A contact governor spins at 6,000 rpm on a motor's tail. This part carries its pieces, which are at different potentials up to 30 V. Yearly: 300.

It fits a brass quill with a 6.04 mm knurled seat and a 7 mm shoulder against its rear face. Datum: shaft axis, seen from the front, x right, y up.

Ten countersunk M1.6 screws pass through from the front into pieces on the rear face, at (8.38, 9.25), (7.29, 5.19), (-2.41, 6.86), (1.65, 5.77), (-9.06, 8.45), (-7.21, -4.90), (-3.16, -5.99), (5.02, -12.83), (11.26, -2.81) and (-1.88, -11.85). The pieces' corners reach up to 16.45 mm from the axis and may overhang. An insulating sheet is glued flat over the screw heads.

Two 0.5 mm wires come through at 4.45 mm radius, at -15 and 165°. The heaviest piece is 1.75 g at 11.6 mm.

The pieces must be insulated from each other and still be held by real screws at speed. I cut the disc from 3 mm phenolic laminate sheet, so that its layers lie in the disc's plane and neither the knurl nor the screws split them. I turn it to size and drill and countersink it in a jig, so the ten holes keep their places.

It is 32 mm across, which keeps 0.3 mm of rim outside the outermost countersink. The pieces' corners overhang it by 0.45 mm at most. The heaviest piece pulls outward with 0.00175 × 0.0116 × 628² = 8 N, a light load for an M1.6 screw.

The disc is 2.7 mm thick. Each countersink is 1.0 mm deep and sets its head 0.1 mm below the face, so the glued sheet lies flat. That leaves 1.7 mm of straight hole under every head.

The 6 mm bore grips the quill's knurl and has a 0.3 mm lead-in at the rear. The wires pass through two 1.1 mm holes, loose enough for their insulation.

The model, in OpenSCAD:

```openscad
// Governor disc.

$fn = 96;
eps = 0.01;

function polar(r, angle) = r * [cos(angle), sin(angle)];

EDGE = 0.3;  // lead-in
FINE_EDGE = 0.2;
SMALL = 1.6;
CLEAR = 1.8;  // ISO 273: medium for M1.6
FLAT_HEAD_H = 1;  // ISO 2009
SINK_D = SMALL + 2 * FLAT_HEAD_H;  // takes a flat head flush
DISC_D = 32;
DISC_T = 2.7;
DISC_SINK = 0.1;
PULL_ANGLE = -15;  // the governor spring's line
QUILL_D = 6;
ROTOR_WIRE_R = 4.45;
ROTOR_WIRE_ANGLES = [PULL_ANGLE, PULL_ANGLE + 180];
ROTOR_WIRE_WAY = 1.1;
ANGLE_T = 1.2;
ARM_R = 14.3;
ARM_T = 4;
ARM_FACE = -9.4;
ARM_HEEL = -3;
ARM_SWING = 3.5;
LEAF_T = 0.1;
LEAF_FREE = 1.6;
HINGE = [ARM_FACE + LEAF_T / 2, ARM_HEEL - LEAF_FREE / 2];
TAG_ACROSS = ARM_HEEL - LEAF_FREE - ARM_T / 2;
CONTACT_ACROSS = 6;
CONTACT_H = 0.8;
CONTACT_AT = ARM_FACE + LEAF_T + CONTACT_H;
PULL_OFFSET = 10.5;
BRACKET_AT = 9.3;
WEIGHT_AT = polar(11.6, -14);
TRIM_WEIGHT_AT = polar(12, -99);
STOP_ANGLE = 137;
TRIM_AT = [8.4, -11.6];
TRIM_ANGLE = 20;
STOP_AT = ARM_R + ANGLE_T
    + HINGE * (polar(1, STOP_ANGLE - PULL_ANGLE) - polar(1, STOP_ANGLE - PULL_ANGLE - ARM_SWING));
FOOT_SCREW = -3.6;
FOOT_PITCH = 4.2;
IN_LINE = [[FOOT_SCREW, 0], [FOOT_SCREW - FOOT_PITCH, 0]];

// The foot screws of each angle piece
SPRING_BRACKET = [[FOOT_SCREW, -0.6], [FOOT_SCREW, FOOT_PITCH - 0.6]];
CONTACT_BRACKET = IN_LINE;
LEAD_TAG = IN_LINE;
STOP_TAB = [IN_LINE[0]];

// A point of the governor, along its spring's pull and across it.
function on_pull(along, across) = polar(along, PULL_ANGLE) + polar(across, PULL_ANGLE + 90);

// A piece's own point on the disc's rear face, seen from the rear: X along angle, Y clockwise from it.
function on_disc(point, angle, own) = point + polar(own[0], angle) + polar(own[1], angle - 90);

// [foot screws, place, angle]
ANGLE_PLACES = [
    [SPRING_BRACKET, on_pull(BRACKET_AT, PULL_OFFSET), PULL_ANGLE],
    [CONTACT_BRACKET, on_pull(CONTACT_AT + CONTACT_H, CONTACT_ACROSS), PULL_ANGLE + 180],
    [STOP_TAB, polar(STOP_AT, STOP_ANGLE), STOP_ANGLE],
    [LEAD_TAG, on_pull(ARM_FACE + LEAF_T, TAG_ACROSS), PULL_ANGLE + 180],
    [STOP_TAB, TRIM_AT, TRIM_ANGLE],
];
FOOT_SCREWS = [for (place = ANGLE_PLACES) for (screw = place[0]) on_disc(place[1], place[2], screw)];
WEIGHT_SCREWS = [WEIGHT_AT, TRIM_WEIGHT_AT];

module blank() {
    rotate_extrude($fn = 192)
        polygon([
            [QUILL_D / 2 + EDGE, 0],
            [DISC_D / 2 - FINE_EDGE, 0],
            [DISC_D / 2, FINE_EDGE],
            [DISC_D / 2, DISC_T],
            [QUILL_D / 2, DISC_T],
            [QUILL_D / 2, EDGE],
        ]);
}

// A clearance hole for a countersunk screw whose head lies sink below the face.
module sunk_hole(sink) {
    sink_r = SINK_D / 2 + sink;
    translate([0, 0, -eps])
        cylinder(d = CLEAR, h = DISC_T + 2 * eps);
    translate([0, 0, DISC_T - sink_r])
        cylinder(r1 = 0, r2 = sink_r + eps, h = sink_r + eps);
}

difference() {
    blank();
    for (p = concat(FOOT_SCREWS, WEIGHT_SCREWS))
        translate(p)
            sunk_hole(DISC_SINK);
    for (a = ROTOR_WIRE_ANGLES)
        translate(polar(ROTOR_WIRE_R, a))
            translate([0, 0, -eps])
                cylinder(d = ROTOR_WIRE_WAY, h = DISC_T + 2 * eps);
}
```
